When the wearer of a walking exoskeleton stands up, a bracket in front of the knee pushes the shin back. We need the rigid piece between bracket and padding.

- Force: 400 N, straight back. Mean pressure on the shin: 60 kPa at most.
- Bracket: a flat plate, 46 high and 24 wide, with two M4 threads 18 mm above and below its middle, 4.3 toward the outer side.
- Shin, at the skin: its front lies 15 behind the plate's face and is flat for a width of 11, centred on the threads. The outer side rounds off with a radius of 30; the inner side runs back at 50 degrees to the front, from a corner of radius 11.
- 10 mm of foam will line the inside. The wearer has no feeling there, so nothing hard may come through.
- A strap, 25 × 1.5, runs round the leg. It passes between this piece and the plate, and must not slip up or down.
- Right and left legs are mirror images; one piece should fit both. 200 a year.

A curved shell with a strap guide, at 200 a year, suits nylon powder printing: PA12, with no tool and no draft.

The wall is 4 thick and the shell 120 high. It goes 45 degrees round the outer side and 30 mm along the inner one. Corners of 14 radius take the points off its outline. A square inner rim could still dig into the foam, over skin that feels nothing, so it is rounded by 1.5 all the way.

The pressure sets the height. At the skin, inside the foam, 58.4 mm of the width faces the push, not counting the rounded rim. Times 117 of height, less 80 mm² at the corners, that is some 6,750 mm², and 400 N makes 59 kPa, just within the 60 asked. A shell 100 high would have some 5,900 mm² even with a square rim, and make 68 kPa. The foam must reach 4 past the shell above and below, so its designer is asked for 128 of height.

Two raised pads, 1.2 high, meet the bracket's plate. The strap runs in the 26 mm gap between them and is nipped by 0.3, which holds its height. A loop on the outer side, with an opening of 26.5 × 2.1, guides it on round the leg.

The screws go in from the shin's side and their heads lie sunk in the wall, under the full foam. Top and bottom are alike, so the shell turns over for the other leg.

CAD program (CadQuery, mm):

```python
"""Shin shell. Round on the outer side and flat on the inner, as the shin is; the same either way up. The strap runs between its two pads and under its loop.
Drawn for the right leg: X forward, Y up, Z to the outer side. The origin lies 61.2 behind the middle of the plate's face."""

import math
import cadquery as cq

CLEAR = {2.5: 2.9, 3: 3.4, 4: 4.5, 5: 5.5, 6: 6.6}
SUNK = 2.24  # countersunk head over thread, ISO 10642
WEB_T = 1.5
KNEE_WEB_W = 25
SWIVEL_PLATE = (7, 23)
STRAP_NIP = 1.2
SHIN_T, SHIN_H, SHIN_WRAP, SHIN_WING, SHIN_RIM, SHIN_BOLTS, BELT_LOOP = 4, 120, 45, 30, 1.5, 18, 36  # the height keeps the shin under 60 kPa
KNEE_LOOP = [(-54, 54, 40), (60, 54, 44), (60, -13, 25), (-6, -68, 25), (-54, -50, 32)]  # the strap's inner face; it lets out by 150


def sin(a):
    return math.sin(math.radians(a))


def cos(a):
    return math.cos(math.radians(a))


def tan(a):
    return math.tan(math.radians(a))


def polar(centre, r, a):
    return centre[0] + r * cos(a), centre[1] + r * sin(a)


SHIN_MIDDLE = 4.3  # of the shell's flat front

(front, side, r), (_, low, tight), inner = KNEE_LOOP[1], KNEE_LOOP[2], KNEE_LOOP[3]
turn = math.degrees(math.atan2(front - inner[0], low - inner[1]))  # from the flat front to the wing
centre = (front - r, side - r)
bend = (front - tight, low + tight * tan(turn / 2))
wing_out = polar(polar(bend, tight, -turn), SHIN_WING, -turn - 90)
wing_in = polar(polar(bend, tight - SHIN_T, -turn), SHIN_WING, -turn - 90)

shell = (
    cq.Workplane("XZ")
    .moveTo(*polar(centre, r, SHIN_WRAP))
    .threePointArc(polar(centre, r, SHIN_WRAP / 2), polar(centre, r, 0))
    .lineTo(*polar(bend, tight, 0))
    .threePointArc(polar(bend, tight, -turn / 2), polar(bend, tight, -turn))
    .lineTo(*wing_out)
    .lineTo(*wing_in)
    .lineTo(*polar(bend, tight - SHIN_T, -turn))
    .threePointArc(polar(bend, tight - SHIN_T, -turn / 2), polar(bend, tight - SHIN_T, 0))
    .lineTo(*polar(centre, r - SHIN_T, 0))
    .threePointArc(polar(centre, r - SHIN_T, SHIN_WRAP / 2), polar(centre, r - SHIN_T, SHIN_WRAP))
    .close()
    .extrude(SHIN_H / 2, both=True)
)
shell = shell.edges().filter(lambda e: abs(e.Length() - SHIN_T) < 0.01).fillet(14)
shell = shell.faces("|X").faces("<X").edges("|Z").fillet(SHIN_RIM)  # from the flat front it runs on along the whole inner rim

pads = (
    cq.Workplane("XY", origin=(front, 0, SHIN_MIDDLE))
    .pushPoints([(0, -SHIN_BOLTS), (0, SHIN_BOLTS)])
    .box(2 * STRAP_NIP, 2 * (SWIVEL_PLATE[1] - SHIN_BOLTS), 11)
)

x, z = polar(centre, r - 1, BELT_LOOP)
loop_plane = cq.Plane(
    origin=(x, 0, z),
    xDir=(sin(BELT_LOOP), 0, -cos(BELT_LOOP)),
    normal=(cos(BELT_LOOP), 0, sin(BELT_LOOP)),
)
loop = (
    cq.Workplane(loop_plane)
    .box(7, KNEE_WEB_W + 8, 5.6, centered=(True, True, False))
    .cut(
        cq.Workplane(loop_plane)
        .workplane(offset=1)
        .box(7, KNEE_WEB_W + 1.5, WEB_T + 0.6, centered=(True, True, False))
    )
)

# The bolts' heads look toward the shin, and lie sunk in the shell under the whole thickness of the pad.
bolt_plane = cq.Plane(origin=(front - SHIN_T, 0, SHIN_MIDDLE), xDir=(0, 1, 0), normal=(-1, 0, 0))
result = (
    shell.union(pads)
    .union(loop)
    .copyWorkplane(cq.Workplane(bolt_plane))
    .pushPoints([(-SHIN_BOLTS, 0), (SHIN_BOLTS, 0)])
    .cskHole(CLEAR[4], SUNK * 4, 90)
)
```
